- Last gear of a hand-cranked tilt drive; it holds a tilted load by itself.
- Datum: end face of the head's pivot, whose spigot is 29.98 mm across and 4 mm long.
- Worm: alloy steel, single start, right-hand, module 2, pitch diameter 24 mm, 28 mm long. Its axis crosses at right angles, 52 mm from the pivot's axis and 9 mm out from the datum.
- Three M5 screws, evenly spaced, and one 8 mm dowel opposite one of them, all on a 43 mm circle, run on through the pivot into the head.
- Torque 95 N m, over 91° of travel; 40 turns of the worm to one of the head.
- Room: 45 mm radius, 36 mm out from the datum. Greased and enclosed.
- The works' hobber feeds only along a gear's axis.
- 600 a year.

Forty teeth of module 2 give an 80 mm pitch circle, which suits the 52 mm centres. The tooth load is 95 / 0.04 = 2,375 N. On an 18 mm face, one tooth taking it all would see about 2,375 / (18 × 2 × 0.39) = 170 N/mm² at its root. Aluminium bronze stands that and slides well on steel.

A plain helical wheel could be hobbed here but touches the worm at a point. I hollow the rim to a 10 mm radius around the worm, so the teeth bear along lines. A hob would have to feed inward for that, so the blank is turned and the teeth are ball-milled on five axes. It is slow and dear, and accepted for a gear that holds the load.

The outside is 86 mm across, inside the 90 mm room. The bore is 30 mm, with three 5.5 mm screw holes and the 8 mm dowel hole, which carries the torque.

CAD program (CadQuery, mm):

```python
"""Tilt wheel. z = 0 is at mid-face, level with the worm's axis; the datum, the pivot's end face, is at z = -9, and +z points away from the head."""

import cadquery as cq
from math import acos, atan2, cos, degrees, hypot, pi, radians, sin, sqrt, tan

EDGE = 0.5
CLEAR = {4: 4.5, 5: 5.5, 6: 6.6, 8: 9, 10: 11, 12: 13}
SPIGOT_D = 30
TRUNNION_PCD = 43
DOWEL_D = 8
TILT_M, TILT_TEETH, TILT_FACE, TILT_WORM_D = 2, 40, 18, 24
INPUT_M = 1.5
WHEEL_M = 1.75
BACKLASH = {WHEEL_M: 0.04, TILT_M: 0.04, INPUT_M: 0.1}  # taken off wheel and worm alike; only the TILT_M value is used here
FLANK = tan(radians(20))


def polar(r, angle, about=(0, 0)):
    return about[0] + r * cos(radians(angle)), about[1] + r * sin(radians(angle))


def ring_of(circle, count, start=0):
    return [polar(circle / 2, start + k * 360 / count) for k in range(count)]


TRUNNION_SCREWS, TRUNNION_DOWEL = ring_of(TRUNNION_PCD, 3, 90), (0, -TRUNNION_PCD / 2)


def root_width(module):
    return pi * module / 2 + BACKLASH[module] - 2.5 * module * FLANK


def throat(module, count, worm):
    """A worm wheel's outer radius, and the centre and radius of the hollow in its rim."""
    return module * (count + 3) / 2, (module * count + worm) / 2, worm / 2 - module


def tooth_gap(module, count, face, worm, starts):
    """The gap on +x that a right-hand worm leaves as it rolls through its wheel."""
    pitch, reach = module * count / 2, worm / 2 + 1.25 * module
    centres, slices = pitch + worm / 2, []

    def flank(r, z, side):
        def swept(a):  # how far round the wheel the worm's flank reaches, with the wheel turned by a
            across = centres - r * cos(a)
            half = root_width(module) / 2 + (reach - hypot(across, z)) * FLANK
            return side * a + (half - side * (r * sin(a) - starts * module / 2 * atan2(z, across))) / pitch

        span = acos(min((centres - sqrt(reach ** 2 - z ** 2)) / r, 1))
        return cq.Vector(*polar(r, side * degrees(max(swept(span * k / 50) for k in range(-50, 51)))), z)

    for z in [(face / 2 + 0.2) * k / 3 for k in range(-3, 4)]:
        radii = [centres - sqrt(reach ** 2 - z ** 2) + 2.9 * module * (k / 6) ** 1.5 for k in range(7)]
        rise, fall = ([flank(r, z, side) for r in radii[::-side]] for side in (-1, 1))
        slices.append(cq.Wire.assembleEdges([
            cq.Edge.makeSpline(rise, parameters=range(7)), cq.Edge.makeLine(rise[-1], fall[0]),
            cq.Edge.makeSpline(fall, parameters=range(7)), cq.Edge.makeLine(fall[-1], rise[0])]))
    return cq.Solid.makeLoft(slices)


def teeth(module, count, face, worm, starts=1):
    """A throated rim about z = 0, which wraps its worm and bears on it along lines; a tooth stands on +x."""
    outer, centres, hollow = throat(module, count, worm)
    gap = tooth_gap(module, count, face, worm, starts)
    gaps = cq.Workplane().polarArray(0, 180 / count, 360, count).eachpoint(lambda loc: gap.moved(loc))
    return (
        cq.Workplane()
        .circle(outer)
        .extrude(face / 2, both=True)
        .cut(cq.Workplane(obj=cq.Solid.makeTorus(centres, hollow)))
        .cut(gaps)
    )


wheel = (
    teeth(TILT_M, TILT_TEETH, TILT_FACE, TILT_WORM_D)
    .faces(">Z")
    .workplane(origin=(0, 0, 0))
    .hole(SPIGOT_D)
    .edges(cq.selectors.BoxSelector((-1, -1, -TILT_FACE), (1, 1, TILT_FACE)))  # both rims of the bore
    .chamfer(EDGE)
)
wheel = (
    wheel.faces(">Z")
    .workplane(origin=(0, 0, 0))
    .pushPoints(TRUNNION_SCREWS)
    .hole(CLEAR[5])
    .pushPoints([TRUNNION_DOWEL])
    .hole(DOWEL_D)
)

result = wheel
```
